A shelf in a delivery robot's cabinet is held to four upright posts. This part joins one corner of the shelf to its post.
- The post is 20 mm square, with an M4 thread in one face, 15 mm below the shelf's underside.
- The shelf is 4 mm thick, with a 4.5 mm hole 15 mm out from that face, in line with the post's middle. Its screw comes from above.
- Nothing can be held under the shelf while that screw is driven.
- The shelf with its load weighs 20 kg; one corner may carry half of that.
- A wall stands 3.5 mm beside the post.
- 2,000 a year.

Two faces at a right angle, each with one screw: standard angle bar already has the shape. I saw 20 mm lengths of 25 × 25 × 4 mm S235, as wide as the post, so nothing reaches the wall beside it.

Both holes lie 15 mm from the heel. The one toward the post is a 4.5 mm clearance hole. The one under the shelf is tapped M4, since no nut can be held there; 4 mm of steel gives more than five turns, and an M4 × 8 screw through the shelf just fills them.

With 100 N acting 15 mm from the post, the moment is 1.5 N m. The weakest section, beside the clearance hole, is 15.5 × 4 mm with a modulus of 41 mm³: 36 MPa.

After drilling, the pieces are tumbled to take off the saw's burr, then zinc plated.

CAD program (CadQuery, mm):

```python
"""Shelf angle, drawn upside down: the shelf lies on the face z = 0, and the post stands against the face y = 0."""

import cadquery as cq

POST = 20
ANGLE_LEG, ANGLE_T, ANGLE_HOLE = 25, 4, 15
CLEAR = {3: 3.4, 4: 4.5, 5: 5.5, 6: 6.6}  # ISO 273 medium

angle = (
    cq.Workplane("YZ")
    .polyline([(0, 0), (ANGLE_LEG, 0), (ANGLE_LEG, ANGLE_T), (ANGLE_T, ANGLE_T), (ANGLE_T, ANGLE_LEG), (0, ANGLE_LEG)])
    .close()
    .extrude(POST / 2, both=True)
)
shelf_hole = cq.Workplane("XY").center(0, ANGLE_HOLE).circle(4 / 2).extrude(ANGLE_T)
post_hole = cq.Workplane("XZ").center(0, ANGLE_HOLE).circle(CLEAR[4] / 2).extrude(-ANGLE_T)

result = angle.cut(shelf_hole).cut(post_hole)
```
